In a robot's wire feeder the main plate is live with welding current. The feed motor and a gas valve must hang on its rear face without touching the circuit.

Datum: the motor's shaft axis on that rear face; x along the wire, z up.
- Main plate: a 24 mm bore on the axis, M5 threads at (−65, −20), (14, 47) and (64, 4).
- Motor: 1.84 kg, pilot 23.8 mm across and 5 mm long, three M5 threads on a 52 mm circle, one of them straight above the axis. Its 8 mm shaft passes through to a pinion on an insulating hub.
- The motor must run true to the 24 mm bore, since its pinion meshes with gears placed from there.
- Valve: two M4 threads at (42, −22) and (58, −22).
- Torque: 4 N m at peak.
- Metal dust settles everywhere.
- 1,000 a year.

No screw may join the live side to the motor side, so each set of screws ends inside the insulator. The piece is a 12 mm plate of phenolic laminate, 148 x 92 mm. Laminate insulates, is stiff enough for a gear drive, and mills cleanly.

The screws for the main plate enter from the motor's side, and those for motor and valve from the other. All are sunk 8 mm and clamp the remaining 4 mm. An M5 head is 5 mm high and so lies 3 mm below the surface, away from the metal opposite.

To keep the gears at their centres, a 23.9 mm spigot, 3 mm high, enters the main plate's bore, and a 24 mm recess, 5.5 mm deep, takes the motor's pilot. A 14 mm hole lets the shaft through with 3 mm of air round it. The spigot is why the piece is milled from 20 mm stock.

CAD program (CadQuery, mm):

```python
"""Motor insulator. The brief's datum, the shaft axis on the main plate's rear face, lies at (0, -18, -37.97) here; y runs toward the motor."""

import math
import cadquery as cq

CLEARANCE = {3: 3.4, 4: 4.5, 5: 5.5, 6: 6.6, 8: 9, 10: 11, 12: 14, 16: 18}
COUNTERBORE = {3: 6.2, 4: 8, 5: 10, 6: 11, 8: 15, 10: 18, 16: 34}
FEED_PLATE = (74, -76, 38, -32, 14)  # half length, from z, to z, face y, thickness
ROLL_X, ROLL_D, ROLL_TEETH, FEED_PINION = 25, 36, 40, 24
FEED_SHAFT_Z = -ROLL_D / 2 - math.sqrt(((ROLL_TEETH + FEED_PINION) / 2) ** 2 - ROLL_X ** 2)
FEED_PILOT = 24
MOTOR_INSULATOR, MOTOR_INSULATOR_T, INSULATOR_SPIGOT, INSULATOR_BORE, SUNK_GRIP = (-74, 74, -74, 18, 6), 12, 3, 14, 4
FEED_BACK = FEED_PLATE[3] + FEED_PLATE[4]
FEED_MOTOR_Y = FEED_BACK + MOTOR_INSULATOR_T
VALVE_AT = (50, -60)
VALVE_SCREWS = [(VALVE_AT[0] + x, VALVE_AT[1]) for x in (-8, 8)]
MOTOR_INSULATOR_SCREWS = [(-58, -65), (9, 14), (-34, 64)]  # z, x

x0, x1, z0, z1, radius = MOTOR_INSULATOR
sunk = MOTOR_INSULATOR_T - SUNK_GRIP

rear = cq.Workplane("XZ", origin=(0, FEED_BACK, 0))
rear_shaft = cq.Workplane("XZ", origin=(0, FEED_BACK, FEED_SHAFT_Z))
front = cq.Workplane("ZX", origin=(0, FEED_MOTOR_Y, 0))
front_shaft = cq.Workplane("ZX", origin=(0, FEED_MOTOR_Y, FEED_SHAFT_Z))

piece = (
    cq.Workplane("XZ", origin=(0, FEED_MOTOR_Y, 0))
    .center((x0 + x1) / 2, (z0 + z1) / 2)
    .rect(x1 - x0, z1 - z0)
    .extrude(MOTOR_INSULATOR_T)
    .edges("|Y")
    .fillet(radius)
)

# Spigot, motor pilot and bore
piece = piece.copyWorkplane(rear_shaft).circle((FEED_PILOT - 0.1) / 2).extrude(INSULATOR_SPIGOT)
piece = piece.copyWorkplane(front_shaft).pushPoints([(0, 0)]).cboreHole(INSULATOR_BORE, FEED_PILOT, 5.5)

# Feed motor and valve screws, sunk from the rear
piece = (
    piece.copyWorkplane(rear_shaft)
    .polarArray(52 / 2, 90, 360, 3)
    .cboreHole(CLEARANCE[5], COUNTERBORE[5], sunk)
)
piece = piece.copyWorkplane(rear).pushPoints(VALVE_SCREWS).cboreHole(CLEARANCE[4], COUNTERBORE[4], sunk)

# Motor insulator screws, sunk from the motor side
piece = piece.copyWorkplane(front).pushPoints(MOTOR_INSULATOR_SCREWS).cboreHole(CLEARANCE[5], COUNTERBORE[5], sunk)

result = piece
```
